- Upper plate of a drone's camera mount. The camera's own plate hangs below it on four rubber ball dampers.
- Datum: the plate's centre, x across and y along.
- Above: four M3 posts at x = ±20, y = ±33.5 mm, screwed from below.
- Dampers at x = ±34, y = ±41 mm. Their necks are 8 mm in diameter and snap into a plate 2 mm thick.
- The lower plate, 12 mm beneath, is screwed to the camera at x = ±30, y = ±17.5 mm. These screws have 5.7 mm heads and must be reached from above with the mount assembled.
- Load: 18 N downward in all, at full payload and full thrust.
- Outdoors, with constant vibration. 100 a year.

The dampers fix the thickness at 2 mm, so the question is whether so thin a plate is strong enough. Each damper pulls 4.5 N, 16 mm from the nearest post. That is 0.07 N m on a lug 15 mm wide, about 7 MPa, and PA12 carries it. Printing needs no tool for the 100 pieces.

The body is 72 × 76 mm, with a rounded lug reaching out to each damper. The lugs leave 3.5 mm of nylon round the 8 mm holes, so a neck can be pushed in without splitting the edge.

Four 6.5 mm holes stand over the camera's screws and let their heads and the key pass. The post holes are 3.4 mm. A window 40 × 36 mm in the middle takes out about 3 g where no load runs.

CAD program (OpenSCAD, mm):

```openscad
// Camera hanger.

$fn = 96;

M3_CLEAR = 3.4;
M3_BORE = 6;
PLATE_T = 2;
FIRM_DAMPER = [16, 1, 11, 8, 4];
CAMERA_SCREWS = [for (x = [-30, 30], y = [-17.5, 17.5]) [x, y]];
MOUNT_SCREWS = [for (x = [-20, 20], y = [-33.5, 33.5]) [x, y]];
CAMERA_DAMPERS = [for (x = [-34, 34], y = [-41, 41]) [x, y]];
eps = 0.01;

module rounded_rectangle(size, r) {
    offset(r = r)
        square([size[0] - 2 * r, size[1] - 2 * r], center = true);
}

// A plate with a lug for each damper.
module damper_plate(size, dampers, neck, window) {
    difference() {
        union() {
            rounded_rectangle(size, 4);
            for (p = dampers)
                hull()
                    for (k = [0.6, 1])
                        translate(k * p)
                            circle(d = neck + 7);
        }
        rounded_rectangle(window, 5);
        for (p = dampers)
            translate(p)
                circle(d = neck);
    }
}

module holes(d, points) {
    for (p = points)
        translate([p[0], p[1], -eps])
            cylinder(d = d, h = PLATE_T + 2 * eps);
}

screws = MOUNT_SCREWS;
reached = CAMERA_SCREWS;

difference() {
    linear_extrude(PLATE_T)
        damper_plate([72, 76], CAMERA_DAMPERS, FIRM_DAMPER[3], [40, 36]);
    holes(M3_CLEAR, screws);
    holes(M3_BORE + 0.5, reached);
}
```
